The lower half of a stereo microscope's head carries its zoom works. The datum is the head's vertical axis at the underside. Above, a cover 90 x 100 mm with 9 mm corners meets it at 30 mm; its M3 threads are at x ±37.5, y ±42. Below, an objective cover screws on with an M66 x 1 thread 6.5 mm deep. The zoom frame, 54 mm round, hangs through the floor. Its 82 mm wide shelf rests at 5.5 mm height on three M2.5 screws, 36.5 mm out at 0, 180 and 270 degrees. A cross shaft at y 21.5, z 16 runs in two bushes with 12.04 mm spigots 6 mm long and 27 mm flanges seated at x ±44.3. A 5.5 mm screw head on it, 7.5 to 10.5 mm from its axis at x -35, must be stopped after 300 degrees against 1 N·m. 3,000 a year.

An open box with bosses, a lug and a threaded spigot suits die casting in A380 at this volume. Walls are 2.5 mm and the floor is 3 mm, with draft throughout. Faces to be machined get 0.4 mm of stock.

The underside and the M66 thread are turned together, so the objective cover sits square. The hole through the spigot leaves 1.5 mm of wall at the thread's relief. Both bush holes are reamed to 12 mm in one pass across the box, which lines them up; pads inside the walls lengthen their grip.

The shaft's stop is a cast lug, 7 x 3.8 mm at its top, 8.8 mm below the shaft's axis. It meets the screw head 30 degrees either side of straight down. Its top edge bears on the head's side with a lever of 8.57 mm about the shaft's axis. The force is 1000 / 8.57 = 117 N, and bending at the floor stays under 30 MPa.

Cover screws enter from below through 7 mm recesses that leave a 4 mm land.

The model, in FreeCAD:

```python
"""Body."""

import math

import FreeCAD as App
import Part
from FreeCAD import Vector

DOWN = Vector(0, 0, -1)
LEFT = Vector(-1, 0, 0)
SIDES = (1, -1)  # right, left
STOCK = 0.4  # left on cast faces that are machined


def polar(r, angle):
    return r * math.cos(math.radians(angle)), r * math.sin(math.radians(angle))


BODY_W, BODY_L, BODY_H, BODY_R, BODY_WALL, FLOOR_T = 90, 100, 30, 9, 2.5, 3
CORNERS = [(s * 37.5, y) for y in (-42, 42) for s in SIDES]  # cover screws
NOSE_BORE = 63
NOSE_THREAD = 66
ZOOM_Y = 21.5
ZOOM_Z = 16
ZOOM_SWEEP = 300
INDEX_SEAT = 27.2
INDEX_X = 44.3
INDEX_SPIGOT = 12
STOP_HEAD = 5.5
LUG_X = -36.5
LUG_DROP = 8.8
EAR_Z = 5.5
EARS = [polar(36.5, a) for a in (0, 180, 270)]


def rectangle(w, l, x, y, z):
    """Wire of a rectangle centred on x, y."""
    x0, x1, y0, y1 = x - w / 2, x + w / 2, y - l / 2, y + l / 2
    return Part.makePolygon([Vector(x0, y0, z), Vector(x1, y0, z), Vector(x1, y1, z), Vector(x0, y1, z), Vector(x0, y0, z)])


def rounded_rectangle(w, l, r, x=0, y=0, z=0):
    """Wire of a rectangle with round corners, centred on x, y."""
    a, b = w / 2 - r, l / 2 - r
    arcs = [
        Part.makeCircle(r, Vector(x + i * a, y + j * b, z), Vector(0, 0, 1), start, start + 90)
        for i, j, start in ((1, 1, 0), (-1, 1, 90), (-1, -1, 180), (1, -1, 270))
    ]
    edges = []
    for n, arc in enumerate(arcs):
        following = arcs[(n + 1) % 4]
        edges.append(arc)
        edges.append(Part.makeLine(arc.valueAt(arc.LastParameter), following.valueAt(following.FirstParameter)))
    return Part.Wire(edges)


def drafted(wire, height, taper):
    """Solid from a level wire, drawn in by taper degrees over its height."""
    inset = abs(height) * math.tan(math.radians(taper))
    end = wire.makeOffset2D(-inset, 2).Wires[0].translated(Vector(0, 0, height))
    return Part.makeLoft([wire, end], True, True)


def spin(*points):
    """Revolves a half section of (diameter, z) points about z."""
    section = [Vector(d / 2, 0, z) for d, z in points]
    face = Part.Face(Part.makePolygon(section + section[:1]))
    return face.revolve(Vector(0, 0, 0), Vector(0, 0, 1), 360)


def boss(d, start, end, at=((0, 0),), taper=1):
    """Round tapered bosses or holes, d across at start."""
    height = abs(end - start)
    r = d / 2 - height * math.tan(math.radians(taper))
    return [Part.makeCone(d / 2, r, height, Vector(x, y, start), Vector(0, 0, end - start)) for x, y in at]


LAND_T = 4


def body_room(inset, scoop, z):
    plan = Part.Face(rounded_rectangle(BODY_W - 2 * inset, BODY_L - 2 * inset, BODY_R - inset, z=z))
    for x, y in CORNERS:
        at = x * (1 + (8 - scoop) / abs(x)), y * (1 + (8 - scoop) / abs(y))
        plan = plan.cut(Part.Face(rounded_rectangle(16, 16, scoop, *at, z)))
    return plan.Faces[0].OuterWire


def body_casting():
    lean = math.radians(180 - ZOOM_SWEEP / 2)
    lug = (STOP_HEAD / 2 - LUG_DROP * math.sin(lean)) / -math.cos(lean)
    top = BODY_H + STOCK

    body = drafted(rounded_rectangle(BODY_W, BODY_L, BODY_R, z=top), -BODY_H - 2 * STOCK, 1)
    body = body.cut(drafted(body_room(BODY_WALL, 5.5, top), FLOOR_T - top, 1.2))
    body = body.cut(boss(7, -STOCK, BODY_H - LAND_T, CORNERS, 1))

    added = boss(8, FLOOR_T, EAR_Z + STOCK, EARS, 3)
    for s in SIDES:
        added.append(drafted(rectangle(5, 19, s * (BODY_W / 2 - 3.8), ZOOM_Y, FLOOR_T), ZOOM_Z + 6, 1))
    added.append(drafted(rectangle(7, 2 * lug, LUG_X, ZOOM_Y, ZOOM_Z - LUG_DROP), FLOOR_T + LUG_DROP - ZOOM_Z, -2))
    added += boss(NOSE_THREAD + 1, -STOCK, -6 - STOCK, taper=1.5)
    body = body.fuse(added).removeSplitter()

    return body.cut(boss(NOSE_BORE - 1.8, -6 - STOCK, FLOOR_T, taper=-1.5))


def body_spigot():
    """All that the lathe leaves."""
    return spin(
        (56, -6),
        (NOSE_THREAD - 1.4, -6),
        (NOSE_THREAD, -5.3),
        (NOSE_THREAD, -1.5),
        (NOSE_THREAD - 1.4, -1.5),
        (NOSE_THREAD - 1.4, 0),
        (132, 0),
        (132, BODY_H),
        (56, BODY_H),
    )


body = body_casting().common(body_spigot())

cuts = []
for s in SIDES:
    cuts.append(Part.makeCylinder(INDEX_SEAT / 2, 50 - INDEX_X, Vector(s * INDEX_X, ZOOM_Y, ZOOM_Z), Vector(s, 0, 0)))
for x, y in EARS:
    cuts.append(Part.makeCylinder(5, STOCK, Vector(x, y, EAR_Z)))
body = body.cut(cuts)

# threads are plain at their major diameter
holes = [Part.makeCylinder(2.5 / 2, 6.5, Vector(x, y, EAR_Z), DOWN) for x, y in EARS]
holes += [Part.makeCylinder(3.4 / 2, 6, Vector(x, y, BODY_H), DOWN) for x, y in CORNERS]
holes.append(Part.makeCylinder(INDEX_SPIGOT / 2, 2 * INDEX_X + 2, Vector(INDEX_X, ZOOM_Y, ZOOM_Z), LEFT))
body = body.cut(holes)

result = body.removeSplitter()
Part.show(result)
```
